Four openings in the base of a pick and place machine need covers, 480 a year in all. Behind some of them is mains equipment, so every cover must be earthed. A service technician takes them off often, with one hand tool.

Heights are from the floor, x from the machine's middle. Each opening runs from a housing wall at x = 300 mm to a post at x = 930 mm. Two frame tubes lie behind it with their faces in one plane, at heights 122 to 198 and 572 to 648 mm. The lower tube has M5 threads at x = 340 and 890, height 160.

A tray hangs above the opening. From height 588 upward, its rear edge stands 2.4 mm in front of the tubes' plane, between x = 315 and 885. Keep below 670 mm. An earth wire arrives inside at x = 450, height 330. That is 150 mm from the opening's left side, seen from outside, and so it is in all four; in the two left-hand openings this lies 780 mm from the machine's middle. Dry workshop, no load beyond a knock from a shoe.

A cover that comes off often should have few screws. This one has two, at the bottom. Its top edge goes up to 665 mm and tucks 77 mm behind the tray, which keeps it from falling forward. With the screws out, nothing carries the panel's 5.1 kg: left alone, it would drop over 100 mm, out from behind the tray, and could then fall forward. So one hand must hold it while the last screw comes out, and then let it straight down.

That slot is 2.4 mm wide, so the panel is a flat 1.9 mm DC01 sheet with 0.5 mm of play. Folded edges wouldn't go in, and they aren't needed, as both tubes back the sheet against knocks.

It is laser-cut to 629 × 543 mm, with 0.5 mm free at each side, and powder-coated. The screw holes are 5.5 mm.

A 5 mm hole at x = 450, height 330, takes a pressed-in stud for the earth wire. The paint is masked there, since paint would insulate the joint.

CAD program (OpenSCAD, mm):

```openscad
// Bay panel.

$fn = 96;

SHEET = 1.9;
CLEARANCE = 5.5;  // M5
POST_X = 930;
BAY_Y = 370;
BAY_TOP = 665;
HOUSING_X = 300;
TUBE = 76.2;
LOW_Z = 160;
FRAME_BOTTOM = LOW_Z - TUBE / 2;
eps = 0.01;

BAY_BOLTS = [for (x = [340, 890]) [x, -BAY_Y, LOW_Z]];  // the tray holds the panel's top edge
BAY_EARTH = [450, -BAY_Y, 330];

// Holes through the sheet, from points on its front face.
module holes(points, d) {
    for (p = points)
        translate(p - [0, eps, 0])
            rotate([-90, 0, 0])
                cylinder(d = d, h = SHEET + 2 * eps);
}

module panel() {
    difference() {
        translate([HOUSING_X + 0.5, -BAY_Y, FRAME_BOTTOM])
            cube([POST_X - HOUSING_X - 1, SHEET, BAY_TOP - FRAME_BOTTOM]);
        holes([BAY_EARTH], 5);
        holes(BAY_BOLTS, CLEARANCE);
    }
}

panel();
```
